We're after the third gear in a toy car's drive, which passes motion between two neighbours that share one axis, 6.6 mm from its own.

It runs free on a fixed 1 mm steel spindle. Zero is the top of the gear below it on that spindle. The driving pinion has 11 teeth of module 0.3 and reaches from -0.5 to 2.2 mm. The driven wheel has 29 teeth of module 0.35, from 2.2 to 6.2 mm. Under your part, round the neighbours' axis, a wheel of 5.5 mm radius turns with its top at -0.5. The housing's ceiling is at 6.4.

Reductions: 3 to 1 in, about 3.2 to 1 out. The output slips at 0.06 N m, which puts 12 N on the driven wheel's teeth. Speed is about 340 rpm, greased once for life. Annual quantity 80,000.

Two reductions on one spindle mean a wheel and a pinion in one piece: 33 teeth of module 0.3 below, nine of module 0.35 above. Acetal runs well on steel with a single greasing.

The wheel is 1.7 mm wide and ends 0.5 below the driven wheel. The pinion rises from it to 6.2, so it meshes over the driven wheel's full 4 mm. It needs that width: 12 N / (4 x 0.35 x 0.3) is about 29 MPa at the root. Its teeth are shifted by 0.45, as nine standard ones would be undercut. Above it 0.2 mm of end play remains.

The bore is 1.05 mm and leaves about 0.7 mm under the pinion's tooth gaps. The mould's gate leaves a scar on the wheel's back, where another wheel passes 0.5 mm away. A dimple 0.25 deep sinks it.

CAD program (CadQuery, mm):

```python
"""Long gear."""

import math
import cadquery as cq

SPINDLE_X, MOTOR_X = 6.6, 11.7
MESHES = [(0.25, 9, 32, MOTOR_X - SPINDLE_X, 3, 0.8), (0.3, 9, 35, SPINDLE_X, 4.3, 1), (0.3, 11, 33, SPINDLE_X, 5.8, 1.7), (0.35, 9, 29, SPINDLE_X, 8, 4)]
SHIFT, PINION_ADDENDUM, WHEEL_ADDENDUM, TIP_GAP, BACKLASH = 0.45, 0.95, 1.2, 0.15, 0.04  # long teeth stay in mesh through the bearings' play
GEAR_Z = [mesh[4] for mesh in MESHES]
TEETH_TOP = GEAR_Z[3] + MESHES[3][5]
BORE_PLAY = 0.05
GATE_R = 2.8
DIMPLE_D = 1.4
DIMPLE_H = 0.25
SPINDLE_D = 1


def polar(angle, radius):
    return radius * math.cos(math.radians(angle)), radius * math.sin(math.radians(angle))


def bore(d, depth, lead_in):
    """The room of a hole up from z = 0, with a chamfer at its mouth there."""
    points = [(0, 0), (d / 2 + lead_in, 0), (d / 2, lead_in), (d / 2, depth), (0, depth)]
    return cq.Workplane("XZ").polyline(points).close().revolve(360, (0, 0), (0, 1))


def teeth(mesh, is_wheel, z):
    """The involute outline of that mesh's wheel or pinion at height z, with a tooth on +x."""
    module, pinion, wheel, centres = MESHES[mesh][:4]
    shifts = SHIFT, centres / module - (pinion + wheel) / 2 - SHIFT
    tips = module * (pinion / 2 + shifts[0] + PINION_ADDENDUM), module * (wheel / 2 + shifts[1] + WHEEL_ADDENDUM)
    count, tip_r, root_r = (pinion, wheel)[is_wheel], tips[is_wheel], centres - tips[not is_wheel] - module * TIP_GAP
    pitch_r = module * count / 2
    base_r = pitch_r * math.cos(math.radians(20))
    thick = module * (math.pi / 2 + 2 * shifts[is_wheel] * math.tan(math.radians(20))) - BACKLASH * is_wheel

    def involute(r):
        a = math.acos(min(base_r / r, 1))
        return math.tan(a) - a

    def half(r):
        return math.degrees(thick / (2 * pitch_r) + involute(pitch_r) - involute(r))

    start_r = max(base_r, root_r)
    mid_r = (2 * start_r + tip_r) / 3
    step = 360 / count
    outline = cq.Workplane("XY", origin=(0, 0, z)).moveTo(*polar(-half(start_r), start_r))
    for k in range(count):
        at = k * step
        outline = (
            outline.threePointArc(polar(at - half(mid_r), mid_r), polar(at - half(tip_r), tip_r))
            .lineTo(*polar(at + half(tip_r), tip_r))
            .threePointArc(polar(at + half(mid_r), mid_r), polar(at + half(start_r), start_r))
            .threePointArc(polar(at + step / 2, root_r), polar(at + step - half(start_r), start_r))
        )
    return outline.close()


def gate_dimple(radius, z):
    return cq.Workplane(obj=cq.Solid.makeCone(DIMPLE_D / 2, DIMPLE_D / 2 - DIMPLE_H / 2, DIMPLE_H, pnt=cq.Vector(radius, 0, z)))


mesh = 2
top = TEETH_TOP
shaft_d = SPINDLE_D

z, width = MESHES[mesh][4:]
gear = (
    teeth(mesh, True, 0)
    .extrude(width)
    .union(teeth(mesh + 1, False, width).extrude(top - z - width))
    .cut(bore(shaft_d + BORE_PLAY, top - z, 0.15))
    .cut(gate_dimple(GATE_R, 0))
)

result = gear
```
